A steering rod keeps the drills of a taphole machine aimed while their boom swings. It measures 1,977 mm between its end pins, and two equal lengths of this part make up most of it. Each length joins a threaded socket, 63.5 mm across with a 40 mm recess in its end, to the flat back of a fork, 76 × 86 mm. Along the rod's axis, the fork's face lies 549 mm from the socket's end. The two end pins sit 40 mm apart in height, so the rod's axis meets the fork's face 1.4° off square. Drilling pushes the rod together with up to 9.5 kN. It works in the open, in heat and dust, and twenty lengths are needed a year.

The rod is a slender strut, so stiffness decides its section. I take S355 tube, 50.8 mm outside with a 6.35 mm wall, and weld it at both ends. Its second moment of area is 223,500 mm⁴. Over the whole 1,977 mm between pins it would buckle at π²EI/L² = 118 kN, twelve times the load. Plain compression is only 11 MPa.

The outside suits both neighbours. It leaves a ledge for a fillet weld on the 63.5 mm socket and on the fork's back. The 38.1 mm bore is only a little smaller than the socket's 40 mm recess, so nearly all of the tube's end lands on solid metal.

Sawing is all it needs. One end is square. The other is mitred by 1.4°, so it meets the fork without a gap while the fork stays level on its pin. The length on the axis is 549 mm.

CAD program (CadQuery, mm):

```python
"""Guide rod tube."""

import math
import cadquery as cq

T6 = 6.35
T32 = 31.75
SLEW = 30
MID = 1610
BOOM_L = 2144


def polar(r, angle, x=0, y=0):
    return x + r * math.cos(math.radians(angle)), y + r * math.sin(math.radians(angle))


LEVER_L, LEVER_ANGLE, LEVER_MID, STEER_L, STEER_ANGLE, STEER_MID = 325, -16, 2118, 402, 126.5, 2078
CLEVIS_L = 190
CLEVIS_GAP = 33.2
ROD_D = 50.8
SOCKET_L = 85
SOCKET_AT = 165
KING = cq.Vector(*polar(BOOM_L, SLEW), MID)
CLEVIS_SAG = (CLEVIS_GAP - T32) / 2 - 0.1
ROD_START = cq.Vector(*polar(LEVER_L, LEVER_ANGLE), LEVER_MID - CLEVIS_SAG)
ROD_END = cq.Vector(*polar(STEER_L, STEER_ANGLE, KING.x, KING.y), STEER_MID - CLEVIS_SAG)
ROD_RUN = math.hypot(ROD_END.x - ROD_START.x, ROD_END.y - ROD_START.y) - 2 * CLEVIS_L
ROD_FALL = math.degrees(math.atan2(ROD_START.z - ROD_END.z, ROD_RUN))
ROD_TUBE_L = ROD_RUN / math.cos(math.radians(ROD_FALL)) / 2 - SOCKET_AT - SOCKET_L


def make_guide_rod_tube():
    c, s = polar(1, ROD_FALL)
    end_plane = cq.Plane(origin=(0, 0, ROD_TUBE_L), xDir=(c, 0, s), normal=(-s, 0, c))
    waste = cq.Workplane(end_plane).rect(2 * ROD_D, 2 * ROD_D).extrude(20)
    return (
        cq.Workplane("XY")
        .circle(ROD_D / 2)
        .circle(ROD_D / 2 - T6)
        .extrude(ROD_TUBE_L + 5)
        .cut(waste)
    )


result = make_guide_rod_tube()
```
